Six arm clamps stand in a ring inside a drone's hull, and this part ties their tops together. Datum is the hull's centre, nose at -y. The clamps are at radius 144, every 60° from +x, each with two M4 screws 26 either side of the arm's line; an arm loads its clamp with up to 490 N. The battery stack, 200 x 180 mm, passes down through the middle, with soft edging 3.5 mm thick at its ends and 4 mm at its sides. Four power connectors, bodies 16 x 30 mm, come up from below at (±126, ±54), long side fore and aft, each held by two M3 on 38 mm. A technician must get fingers through at nose and tail. It goes in from above through a 324 mm round opening. We make 150 a year.

A flat ring does this job, so it is routed from 3 mm phenolic laminate. Laminate also insulates, which matters with four battery connectors mounted in it.

The outside is 320 mm across, the largest disc that still passes the 324 mm opening with 2 mm to spare all round. The well in the middle is 207 x 188 mm: the battery stack plus its edging. What remains is narrowest at the well's four corners, about 22 mm to the rim, so these set the strength. The connectors come next: their cut-outs leave about 14 mm toward the well and 10 mm toward the rim, 24 mm in all.

The clamp screws pass through twelve 4.5 mm holes, and the deck is squeezed under their heads onto the clamps. All six then hold each other upright through the ring. Slots of 60 x 30 mm at nose and tail let fingers through where the ring is widest.

CAD program (CadQuery, mm):

```python
"""Deck."""

import math

import cadquery as cq

ARM_COUNT = 6
DECK_R = 160
DECK_T = 3
WELL = (207, 188)
CLAMP_R = 144
CLAMP_SCREW_Y = 26
INLET_PITCH = (252, 108)
INLET = (16, 30)
INLET_SCREWS = 38
HAND_HOLE_Y = 124


def grid(pitch):
    return [(i * pitch[0] / 2, j * pitch[1] / 2) for i in (-1, 1) for j in (-1, 1)]


well = cq.Workplane("XY").rect(*WELL).extrude(DECK_T).edges("|Z").fillet(4)

inlets = (
    cq.Workplane("XY")
    .pushPoints(grid(INLET_PITCH))
    .rect(INLET[0] + 0.4, INLET[1] + 0.4)
    .extrude(DECK_T)
    .edges("|Z")
    .fillet(2.2)
)
inlet_screws = [(x, y + j * INLET_SCREWS / 2) for x, y in grid(INLET_PITCH) for j in (-1, 1)]

clamp_screw_r = math.hypot(CLAMP_R, CLAMP_SCREW_Y)
clamp_screw_angle = math.degrees(math.atan2(CLAMP_SCREW_Y, CLAMP_R))

result = (
    cq.Workplane("XY")
    .circle(DECK_R)
    .extrude(DECK_T)
    .cut(well)
    .polarArray(clamp_screw_r, -clamp_screw_angle, 360, ARM_COUNT)
    .circle(4.5 / 2)
    .cutThruAll()
    .polarArray(clamp_screw_r, clamp_screw_angle, 360, ARM_COUNT)
    .circle(4.5 / 2)
    .cutThruAll()
    .cut(inlets)
    .pushPoints(inlet_screws)
    .circle(3.4 / 2)
    .cutThruAll()
    .pushPoints([(0, -HAND_HOLE_Y), (0, HAND_HOLE_Y)])
    .slot2D(60, 30)
    .cutThruAll()
)
```
